We need an end cap for a spring cylinder on a robot. It also holds the bar on which the piston slides.

The housing's rear face is zero, and depths go into the cylinder. There is a 150 mm bore, 25 mm deep, with ten M10 threads round it on a 180 mm circle. The bar is 45 mm thick and hangs free from the cap. Its end is turned down to 40 mm for 28 mm. The piston comes as close as 29 mm in normal work.

Two loads matter. The piston's weight presses on the bar with about 400 N, up to 480 mm from the cap. When the rod is unhooked for service, the piston comes back against the cap with 17 kN. Spray must not get in at this end. The number is 400 a year.

The cap is a plug, a bar holder and, in service, a stop for 17 kN. All its shapes are round, so I turn it from C45 and drill the screw holes in a jig.

A 149.88 mm spigot, 24 mm long, centres it and ends 5 mm short of the piston. The bar presses into a blind 40 mm bore, 30 mm deep. The side load bends the bar's root with 400 N × 0.48 m = 192 N·m, or 31 MPa in the 40 mm end, and its 45 mm shoulder rests on the spigot's face.

The flange is 214 mm across and 10 mm thick. The stop load bends it between spigot and screws, over 15 mm, which gives about 32 MPa.

With the rod unhooked, the ten screws hold back those 17 kN. Undone evenly, they let the cap out by 3 mm; there the piston's 296 mm plate lands inside the housing's end and takes the load, with 12 mm of thread still in. Taken out one by one, the last few carry it all from one side, and can tear and let the cap and its bar jump at whoever undoes them. Nothing in the cap's shape warns of that, so I put a 120 mm warning label in the middle of its outer face: spring load 17 kN, undo these screws only while the rod is hooked to the arm and the piston stands clear of the cap.

The blind bore reaches 6 mm into the flange. A raised centre, 140 mm across and 5 mm high, brings the metal behind it back to 9 mm and keeps the end closed.

The joint round the spigot needs a seal. The flange lies there metal on metal, and the spigot has 0.12 mm of play, so spray would creep through a dry joint. The cap therefore goes on with an unbroken 2 mm bead of flange sealant on the flange, on a 160 mm circle between the spigot and the screw holes. Each time the cap comes off, both faces are cleaned and it gets a new bead.

The part in CadQuery (millimetres):

```python
"""Balancer cover. The housing's rear face lies at z = 630, and z runs outward, away from the cylinder."""

import cadquery as cq

LEAD = 0.8  # lead-in chamfer of seats
WIDE_PLAY = 0.12
CLEARANCE = {10: 11}

POT_BACK = 630
REAR_COVER_SPIGOT = 150

spigot_r = (REAR_COVER_SPIGOT - WIDE_PLAY) / 2
flange_r = 214 / 2
boss_r = 140 / 2
bore_r = 40 / 2
start, flange_top, end = POT_BACK - 24, POT_BACK + 10, POT_BACK + 15

# Fitted with a closed 2 mm bead of flange sealant on a 160 mm circle; a label on the outer face warns of the spring load
cover = (
    cq.Workplane("XZ")
    .polyline([
        (bore_r + LEAD, start),
        (spigot_r - LEAD, start),
        (spigot_r, start + LEAD),
        (spigot_r, POT_BACK),
        (flange_r - LEAD, POT_BACK),
        (flange_r, POT_BACK + LEAD),
        (flange_r, flange_top - LEAD),
        (flange_r - LEAD, flange_top),
        (boss_r, flange_top),
        (boss_r, end - LEAD),
        (boss_r - LEAD, end),
        (0, end),
        (0, POT_BACK + 6),
        (bore_r, POT_BACK + 6),
        (bore_r, start + LEAD),
    ])
    .close()
    .revolve(360, (0, 0, 0), (0, 1, 0))
)

# Balancer cover screw holes
screw_holes = (
    cq.Workplane("XY", origin=(0, 0, POT_BACK - 1))
    .polarArray(90, 0, 360, 10)
    .circle(CLEARANCE[10] / 2)
    .extrude(13)
)

result = cover.cut(screw_holes)
```
